This part carries an FC optical port. Zero is the adapter's seat on the port's axis; depths run backward, mm.

- Adapter: four M2 screws, 9.5 square, reaching 4.5 deep. Its guide has a 5.96 collar to depth 1.0 and a 4.4 tail to 6.1.
- Ferrule: 2.5 diameter, with a hexagon collar 4.5 across flats and 2 long, front face at 7.4. It slides back 1 and must not turn.
- Spring holder: M8 x 0.75, 6.4 long, shoulder at 18.2.
- Front panel's opening: 13.7 x 15.2, panel and wall ending at 4.2. Cover ears, 1 thick, lie behind the wall from x 17.5 to 26.5 each side.
- M2.5 screws at x ±22, 8 above the axis, reach 6 past the ears.
- Room: cover 12.5 above the axis; a screening can up to 3.25 above it, beyond x -10.5; the head of the dust cap's tether, up to 4.25 above it, from x 13.1 to 16.7 and to depth 6.8; a fibre tray from depth 19.4. The board's top is 6.9 below the axis, with a notch 16 wide for the boss, open to depth 24.2.

Loads: 70 N forward on the adapter, 50 N per M2.5 screw. 1,500 a year.

Adapter, ferrule and spring holder must share one axis, so one block carries all three. It is milled from 6061-T6 aluminium bar, drilled and tapped; at 1,500 a year that needs no die.

The boss is 13.5 x 15 mm and fits the panel's opening with 0.1 mm of play. On the axis, from the front, come a 6 mm bore for the guide's collar, a 4.6 mm bore for its tail, and a 1 mm web with a 2.7 mm hole that the ferrule's collar rests on. Behind the web a pocket 4.6 mm wide keys the hexagon, and an M8 x 0.75 thread, 7.6 mm deep, takes the spring holder.

Two arms reach 26.5 mm to each side, 6.5 mm high and 14 mm deep. Their undersides are 4.75 mm above the axis and clear the can, and the tether's head by 0.5 mm. Their front faces are cut back 1 mm for the cover's ears. A forward tug on the adapter presses the arms against the wall, so the M2.5 threads, 7 mm deep, then only have to keep the block from tipping: at most 70 x 4.75 / 3.25 / 2 = 51 N each. They also hold the front panel, which puts 50 N on each when the module is pulled out by it.

CAD program (FreeCAD, mm):

```python
"""Port bracket. z = 0 is the adapter's seat, on the port's axis; +z points out of the front, so depths are negative, and +y is up."""

import FreeCAD as App
import Part
from FreeCAD import Vector

PLATE_H = 31
PLATE_T = 2
PANEL_X, PANEL_Z = 22, 23.5
PORT_Z = PLATE_H / 2
M2 = 2
M2_CORE = 1.6
M25 = 2.5
M25_CORE = 2.05
SHEET = 1
SHROUD_T = 1.2
FC_HOLES = 9.5
FC_M = 8
GUIDE_MOUTH = 2.7
SPIGOT_D = 6
SPIGOT_L = 1
FC_Y = -PLATE_T - SHROUD_T
BOSS_W = 13.5
BOSS_H = 15
BRACKET_L = 18.2
ARM_X = 26.5
ARM_H = 6.5
ARM_R = 6.5
ARM_STEP = 16.5
BOSS_L, SPIGOT_SEAT, M2_TAP, M2_DRILL, M25_TAP, M25_DRILL = SHEET - FC_Y, SPIGOT_L + 0.1, 6, 7.5, 7, 8.5
TAIL_BORE, TAIL_SEAT, FERRULE_SEAT, FERRULE_CONE, CUP_CORE, CUP_TAP = 4.6, 6.4, 7.4, 3.9, 7.2, 7.6
COLLAR_AF = 4.5
COLLAR_L = 2
KEY_POCKET = (COLLAR_AF + 0.1, 6, 1.6)  # width, length and corner radius of the pocket that keys the hexagon collar


def both(x, *rest):
    return [(-x, *rest), (x, *rest)]


def block(width, height, length, x, y, z):
    """Box centred on x and y that rises from z."""
    return Part.makeBox(width, height, length, Vector(x - width / 2, y - height / 2, z))


def bore(diameter, depth, x=0, y=0, z=0):
    """Cylinder that goes down from z."""
    return Part.makeCylinder(diameter / 2, depth, Vector(x, y, z - depth))


def upright_edges(shape):
    return [e for e in shape.Edges if e.BoundBox.XLength < 0.01 and e.BoundBox.YLength < 0.01]


def bracket_body():
    length = BRACKET_L - BOSS_L
    arms = block(2 * ARM_X, ARM_H, length, 0, PANEL_Z - PORT_Z, -BRACKET_L)
    body = block(BOSS_W, BOSS_H, length, 0, 0, -BRACKET_L).fuse(arms).removeSplitter()
    inner = [e for e in upright_edges(body) if abs(e.CenterOfMass.x) < ARM_X - 0.01 and e.CenterOfMass.y > 0]
    body = body.makeFillet(ARM_R, inner)
    ends = [e for e in upright_edges(body) if abs(e.CenterOfMass.x) > ARM_X - 0.01]
    return body.makeFillet(1, ends)


boss = block(BOSS_W, BOSS_H, BOSS_L, 0, 0, -BOSS_L)
ear_room = [  # room for the cover's ears
    block(ARM_X - ARM_STEP, ARM_H, 2 * SHEET, x, y, -BOSS_L - SHEET)
    for x, y in both((ARM_X + ARM_STEP) / 2, PANEL_Z - PORT_Z)
]

key_width, key_length, key_radius = KEY_POCKET
key_pocket = block(key_width, key_length, COLLAR_L, 0, 0, -FERRULE_SEAT - COLLAR_L)
key_pocket = key_pocket.makeFillet(key_radius, upright_edges(key_pocket))

cup_mouth = Vector(0, 0, -BRACKET_L)
cuts = ear_room + [
    bore(GUIDE_MOUTH, BRACKET_L),
    bore(TAIL_BORE, TAIL_SEAT),
    bore(SPIGOT_D, SPIGOT_SEAT),
    key_pocket,
    Part.makeCone(FERRULE_CONE / 2, 0, FERRULE_CONE / 2, Vector(0, 0, -FERRULE_SEAT)),
    Part.makeCylinder(CUP_CORE / 2, BRACKET_L - FERRULE_SEAT - COLLAR_L, cup_mouth),
    Part.makeCylinder(FC_M / 2, CUP_TAP, cup_mouth),
]
for y in (-FC_HOLES / 2, FC_HOLES / 2):
    for x, in both(FC_HOLES / 2):
        cuts += [bore(M2_CORE, M2_DRILL, x, y), bore(M2, M2_TAP, x, y)]
for x, y, z in both(PANEL_X, PANEL_Z - PORT_Z, -BOSS_L - SHEET):
    cuts += [bore(M25_CORE, M25_DRILL, x, y, z), bore(M25, M25_TAP, x, y, z)]

part = bracket_body().fuse(boss).removeSplitter()
for tool in cuts:
    part = part.cut(tool)

result = part.removeSplitter()
Part.show(result)
```
